The electronics of an underwater vehicle need a dry tube for 400 m of seawater, 4 MPa from outside. Its two end caps are settled:

- They seat 370 mm apart.
- Each has a spigot for a 150 mm bore, 22 mm long, with O-rings of 3.5 mm cord at 7 and 16 mm from the seat.
- Each is held by six M4 screws on an 80 mm radius.

Two clamps, 25 mm wide and 160 mm in bore, hold the tube 102.5 mm to each side of its middle. Inside, a tray of power electronics sheds its heat through two long wedges, which will be crowned to suit your bore; leave at least 146 mm clear. Caps come off for service, and the O-rings must go in uncut. Ten a year.

Pressure, heat and weight all point to 6061-T6: it conducts well and can be hard anodised against the sea. It is turned from thick tube, half from each end.

Between the ends the outside is 160 mm for the clamps and the bore 148 mm. The 6 mm wall carries 4 × 80 / 6 = 53 MPa, and would buckle only near 9 MPa even if endless. That wall can't hold screws on an 80 mm radius, so each end swells to 170 mm for 28 mm, then tapers down over 12 mm. The M4 threads go 12 mm deep into it.

The sealing bore of 150 mm runs 24 mm in, past both O-rings. Being 2 mm wider than the waist, it can be finished without touching the surface the wedges bear on. Its mouth opens by 0.7 mm in radius and ramps down over 2 mm, so the O-rings are squeezed gradually.

CAD program (CadQuery, mm):

```python
"""Pod tube."""

import math
import cadquery as cq

SIDES = (-1, 1)  # starboard, port
PITCH = {4: 0.7}
MOUTH, RAMP = 0.7, 2  # a sealing bore is so much wider in radius at its mouth; the O-ring is squeezed on the ramp
POD_R, POD_BORE_R, POD_WAIST_R, POD_LAND, POD_L = 85, 75, 74, 24, 370
POD_BODY_R, POD_FLANGE, POD_TAPER = 80, 28, 12  # between its flanges the wall is 6 mm: 53 MPa at depth
POD_SCREW_R = 80
POD_SCREWS = 6


def revolved(points):
    """A round piece from its (radius, z) outline."""
    return cq.Workplane("XZ").polyline(points).close().revolve(360, (0, 0, 0), (0, 1, 0))


def tapped(d, depth):
    """A blind thread; its tap drill runs two pitches deeper."""
    core, floor = round(d - PITCH[d], 1) / 2, depth + 2 * PITCH[d]
    return revolved([(0, 0), (d / 2, 0), (d / 2, -depth), (core, -depth), (core, -floor), (0, -floor - core / math.tan(math.radians(59)))])


end = POD_L / 2
bore = [(POD_BORE_R + MOUTH, end), (POD_BORE_R, end - RAMP), (POD_BORE_R, end - POD_LAND), (POD_WAIST_R, end - POD_LAND - RAMP)]
relief = [(POD_BODY_R, end - POD_FLANGE - POD_TAPER), (POD_R, end - POD_FLANGE), (POD_R, end)]
upper = relief + bore
piece = revolved(upper + [(r, -z) for r, z in upper[::-1]])

screw = tapped(4, 12).val()
for s in SIDES:
    screws = (
        cq.Workplane(cq.Plane((0, 0, s * end), (1, 0, 0), (0, 0, s)))
        .polarArray(POD_SCREW_R, 0, 360, POD_SCREWS)
        .eachpoint(lambda loc: screw.moved(loc), useLocalCoordinates=True)
    )
    piece = piece.cut(screws)

result = piece
```
